- Closes the joint between a power supply's steel case and the rear panel of a disk drive against radio interference.
- Datum: mid-width and the drive's underside; positions are (across, up) in mm.
- The case is 210 wide and reaches from 2 to 259 in height. At the sides it offers flat flanges from 87 to 102 off centre; at top and bottom only the 1.5 thick edge of its sheet.
- Standoffs hold the side flanges 2.5 from the panel. The top and bottom edges stop 1.9 short of its plane, but there the panel rounds away with an outside radius of 4: the gap is 2.8 at the sheet's inner face and 5.9 at its outer face. At each corner a relief 2 wide parts these edges from the flanges.
- Passing through: standoffs 7.1 across at (-94, 30), (-94, 118), (94, 30), (94, 230), and 4 mm studs at (±94, 100).
- Two nuts, 7.9 across, stand out of the panel at (-88.5, 140.5) and (-88.5, 245.5).
- The fan's air blows through the middle. Four of the panel's air slots reach to -91 across, and the rubber trim of its cable slot, 1 proud of the panel, reaches to -88.5 at height 92.
- Indoor air, up to about 50 °C; 4,000 a year.

The gap differs, 2.5 mm at the flanges and from 2.8 mm upward at the sheet edges, where the panel rounds away, so the seal must be soft as well as conductive. I use conductive foam 4 mm thick. It is squeezed by 1.5 mm at the sides. At top and bottom it is squeezed by 1.2 mm at the sheet's inner face, fading to nothing about 1 mm further out. So it keeps contact all round but for the 2 mm reliefs at the corners, which are too short to leak much.

It is one closed frame, 208 × 257 mm, so there is no joint to leak. The side bands are 17 mm wide to cover the flanges. Where the air slots and the cable slot's trim reach under one of them, at least 13 mm of its width remains outside them. The top and bottom bands are 7 mm wide, and the 1.5 mm edge presses on their outer side.

Holes of 7.5 mm clear the standoffs and studs and leave at least 3.2 mm of foam beside them, which a steel-rule die can still cut cleanly. The two 10 mm holes for the fan's nuts break into the inner edge; 10.5 mm of band remains outside them.

CAD program (OpenSCAD, mm):

```openscad
// RF gasket.

$fn = 96;

FAN = [-36, 193];
FAN_HOLES = [for (u = [-52.5, 52.5], v = [-52.5, 52.5]) [u, v]];  // 120 fan: 105 square
CASE_W = 210;
CASE_Z = [2, 259];
CASE_SCREWS = [[-94, 30], [-94, 118], [94, 30], [94, 230]];
RF_GASKET_T = 4;  // the standoffs limit the gasket's squeeze
CASE_PILOTS = [[-94, 100], [94, 100]];  // the case hangs on two studs while its screws are started

function about(middle, points) = [for (p = points) middle + p];

// A rectangle with rounded corners, centred on the case.
module pad(width, height, radius) {
    translate([0, (CASE_Z[0] + CASE_Z[1]) / 2])
        offset(r = radius)
            square([width - 2 * radius, height - 2 * radius], center = true);
}

module gasket() {
    fan_holes = about(FAN, FAN_HOLES);

    translate([0, 0, -RF_GASKET_T])
        linear_extrude(height = RF_GASKET_T)
            difference() {
                pad(CASE_W - 2, CASE_Z[1] - CASE_Z[0], 3);
                pad(CASE_W - 36, CASE_Z[1] - CASE_Z[0] - 14, 3);
                for (p = concat(CASE_SCREWS, CASE_PILOTS))
                    translate(p) circle(d = 7.5);
                for (i = [0, 1])
                    translate(fan_holes[i]) circle(d = 10);
            }
}

gasket();
```
